A small toy quadcopter of 14 g needs something at each corner that meets a wall before the propeller does. Take the motor's axis as datum, with z = 0 on the shoulder of the body where the piece sits and x pointing away from the craft's centre.

It goes on a round cap, 7.5 mm in diameter and 2.3 mm high. On the cap's -x side stands a key 2.8 mm wide and 0.9 mm high, reaching to radius 4.4. At +y and -y the cap has windows 46 degrees wide, up to z = 1.45; a motor of 6 mm diameter stands behind them.

The blades sweep a radius of 16.8 mm, nowhere lower than z = 5.4. Walls can come from any direction within 45 degrees of x, and nothing may reach beyond 19.8 mm from the axis. A child fits and removes it by hand; a hard knock should release it. Keep it near 0.15 g. Yearly need: 800,000.

The piece must flex over a cap, weigh almost nothing and be cheap to lose, so it is injection moulded in polypropylene.

A flat loop reaches 19.5 mm, 2.7 mm beyond the blades. It spans 62 degrees to each side, so even with 3.2 mm corners the rim keeps its full radius past the 45 degrees asked for. The rim is 2.2 mm wide and hangs on three spokes of 1.9 mm. Bending grows toward the cap, so the thickness rises from 0.75 mm at the rim to 1.2 mm at the collar. The top lies at 1.4 mm, about 4 mm below the blades.

The collar is 7.4 mm inside, 0.1 mm tight on the cap. Its 3 mm gap lets it spread and fits over the key, which stops it turning. Two barbs, 0.35 mm deep, snap into the windows and stay 0.4 mm clear of the motor. Their backs slope, so a firm pull cams them out instead of tearing them.

The part in CadQuery (millimetres):

```python
"""Guard."""

import math
import cadquery as cq

CAP_R = 3.75
GUARD_R, GUARD_RIM, GUARD_SPOKE, GUARD_ANGLE = 19.5, 2.2, 1.9, 62
GUARD_T, GUARD_ROOT = 0.75, 1.2  # flat on top; underneath it thickens from the rim to the collar
GUARD_TOP, GUARD_CORNER, GUARD_INNER_CORNER, GUARD_BLEND, GUARD_EDGE = 1.4, 3.2, 1.5, 0.7, 0.35
COLLAR_R, COLLAR_H, COLLAR_GAP, COLLAR_PRESS = 4.55, 1.5, 3, 0.1
BARB_H, BARB_TOP, BARB_LAND, BARB_ANGLE, BARB_BACK = 0.35, 1.4, 0.15, 32, 55  # two barbs in the collar, with backs that slope to the pull, snap into windows of the cap


def turned(points, angle=360):
    """A profile of (radius, z), revolved about z and centred on +x."""
    return (
        cq.Workplane("XZ")
        .polyline(points)
        .close()
        .revolve(angle, (0, 0, 0), (0, 1, 0))
        .rotate((0, 0, 0), (0, 0, 1), -angle / 2)
    )


def sector(apex, reach):
    """A wedge of the guard's angle that opens toward +x from (apex, 0), cut off at that reach from the motor's axis."""
    side = math.radians(GUARD_ANGLE)
    corner = side - math.asin(apex * math.sin(side) / reach)
    x, y = reach * math.cos(corner), reach * math.sin(corner)
    return (
        cq.Workplane("XY")
        .moveTo(apex, 0)
        .lineTo(x, -y)
        .threePointArc((reach, 0), (x, y))
        .close()
        .extrude(GUARD_TOP)
    )


def guard_taper():
    """The shallow cone under a guard's spokes and rim."""
    slope, reach = (GUARD_ROOT - GUARD_T) / (GUARD_R - COLLAR_R), GUARD_R + 1
    apex = GUARD_TOP - GUARD_ROOT - slope * COLLAR_R
    return turned([(0, -1), (reach, -1), (reach, apex + slope * reach), (0, apex)])


def make_guard():
    bore, crest = CAP_R - COLLAR_PRESS / 2, CAP_R - BARB_H
    land = BARB_TOP - BARB_H / math.tan(math.radians(BARB_BACK))
    web = cq.Workplane("XY").circle(COLLAR_R - 0.1).extrude(GUARD_TOP)

    def at_collar(edge):
        center = edge.Center()
        return math.hypot(center.x, center.y) < COLLAR_R

    windows = (
        sector(GUARD_SPOKE / math.sin(math.radians(GUARD_ANGLE)), GUARD_R - GUARD_RIM)
        .cut(cq.Workplane("XY").box(2 * GUARD_R, GUARD_SPOKE, 3 * GUARD_TOP))
        .edges("|Z").edges(">>X[1]").fillet(GUARD_INNER_CORNER)
        .edges("|Z").edges(">X").fillet(GUARD_RIM / 2)
        .cut(web)
        .edges("|Z").filter(at_collar).fillet(GUARD_BLEND)
    )
    guard = (
        sector(0, GUARD_R)
        .edges("|Z").edges(">X").fillet(GUARD_CORNER)
        .union(web)
        .edges("|Z").filter(at_collar).fillet(2 * GUARD_BLEND)
        .cut(windows)
        .cut(guard_taper())
        .edges("not |Z").fillet(GUARD_EDGE)
    )
    collar = (
        turned([(0, 0), (COLLAR_R, 0), (COLLAR_R, COLLAR_H), (0, COLLAR_H)])
        .edges("<Z").fillet(0.2)
        .edges(">Z").fillet(0.3)
    )
    guard = guard.union(collar).cut(
        turned([(0, 0), (bore + 0.15, 0), (bore, 0.3), (bore, COLLAR_H), (0, COLLAR_H)])
    )
    barb = turned(
        [(bore + 0.4, 0), (bore + 0.4, BARB_TOP - 0.1), (CAP_R, BARB_TOP), (crest, land), (crest, land - BARB_LAND), (bore + 0.05, 0)],
        BARB_ANGLE,
    )
    for angle in (90, 270):
        guard = guard.union(barb.rotate((0, 0, 0), (0, 0, 1), angle))
    gap = cq.Workplane("XY", origin=(-COLLAR_R, 0, 0)).box(
        COLLAR_R, COLLAR_GAP, COLLAR_H, centered=(True, True, False)
    )
    return guard.cut(gap)


result = make_guard()
```
